In a robot's rack lift, this rod joins a motor-driven crank to a cross shaft that straightens the lifting links, once per robot and 1,500 times a year. Its two axes are 130 mm apart: at the crank a spherical bearing of 42 mm outside diameter, 16 mm wide with a 20 mm inner ring, takes up misalignment, and at the other end a 40 mm shaft turns in a dry bush of 44 mm outside diameter and 20 mm length. It pushes with up to 18.5 kN while the crank makes half a turn in 2.4 s, and the crank's disc lies 3 mm from the inner ring's end.

With both axes fixed, what remains is a bar with two good eyes. I laser-cut it from S355 plate, 20 mm thick, so the plain bush is supported over its full length and the rod stays clear of the crank's disc. The bush then sees 18,500 / (40 x 20) = 23 MPa, moderate for a slow dry bearing.

The waist is 34 mm wide: 18,500 / (34 x 20) = 27 MPa. At this length buckling plays no part. The eyes are larger than strength in the waist would ask, 64 and 66 mm across, to keep 11 mm of metal round each press fit. They blend into the waist with 20 mm radii.

Both bores are finished after cutting, because a laser edge is no bearing seat. The bearing's is 0.04 mm under size for a press fit. Each has a 0.5 mm lead-in on one face. Zinc plating protects the rest.

CAD program (build123d, mm):

```python
"""Connecting rod."""

from math import asin, cos, degrees, radians, sin
from build123d import *

ROD_SEAT_D = 40
BEARING_PRESS = 0.04
TUBE_D = 38
TUBE_AT = 48
TUBE_SCREWS = 62
TUBE_EAR = 22
ROD = 130
ROD_T = 20
CLEAR = {3: 3.4, 4: 4.5, 5: 5.5, 6: 6.6, 8: 9, 10: 11}


def polar(r, angle, x=0, y=0):
    return (x + r * cos(radians(angle)), y + r * sin(radians(angle)))


def grid(dx, dy, x=0, y=0):
    """The corners of a rectangle about (x, y); two points if one side is 0."""
    return [(x + u, y + v) for u in sorted({-dx / 2, dx / 2}) for v in sorted({-dy / 2, dy / 2})]


def rounded(points):
    """A face through corners (x, y) or (x, y, radius)."""
    area = sum(a[0] * b[1] - b[0] * a[1] for a, b in zip(points, points[1:] + points[:1]))
    with BuildSketch() as shape:
        Polygon(*[p[:2] for p in (points if area > 0 else points[::-1])], align=None)
        for x, y, *radius in points:
            if radius:
                fillet(shape.vertices().sort_by_distance((x, y, 0))[0], radius[0])
    return shape.sketch


def dog_bone(length, r0, r1, waist):
    """Two eyes on the x axis, blended into a bar."""
    with BuildSketch() as shape:
        Circle(r0)
        with Locations((length, 0)):
            Circle(r1)
        Rectangle(length, waist, align=(Align.MIN, Align.CENTER))
        fillet([v for v in shape.vertices() if abs(abs(v.Y) - waist / 2) < 0.01], 20)
    return shape.sketch


def symmetric(half):
    """An outline from its right half."""
    return rounded(half + [(-p[0], *p[1:]) for p in half[::-1]])


ROD_BEARING_D = 42  # GE25, ISO 12240-1
ROD_BAR = dict(length=ROD, eyes=(32, 33), waist=34, bores=(ROD_BEARING_D - BEARING_PRESS, ROD_SEAT_D + 4), thickness=ROD_T)


def bar_side(length, eyes, waist, ears):
    with BuildSketch() as side:
        add(dog_bone(length, *eyes, waist))
        if ears:
            with Locations((TUBE_AT, 0)):
                add(tube_flange_outline())
    return side.sketch


def eye_bar(length, eyes, waist, bores, thickness, lead_in=0.5, ears=()):
    with BuildPart() as bar:
        extrude(bar_side(length, eyes, waist, ears), thickness)
        for x, d in zip((0, length), bores):
            with Locations((x, 0, thickness)):
                CounterSinkHole(d / 2, d / 2 + lead_in, counter_sink_angle=90)
        if ears:
            with Locations(*ears):
                Hole(CLEAR[10] / 2)
    return bar.part


def tube_flange_outline():
    """An oval: the tube's land, and an ear for each screw."""
    land, ear = TUBE_D / 2 + 5, TUBE_EAR / 2
    angle = degrees(asin((land - ear) / (TUBE_SCREWS / 2)))
    with BuildSketch() as oval:
        Circle(land)
        with Locations(*grid(0, TUBE_SCREWS)):
            Circle(ear)
        add(symmetric([polar(ear, -angle, 0, -TUBE_SCREWS / 2), polar(land, -angle), polar(land, angle), polar(ear, angle, 0, TUBE_SCREWS / 2)]))
    return oval.sketch


result = eye_bar(**ROD_BAR)
```
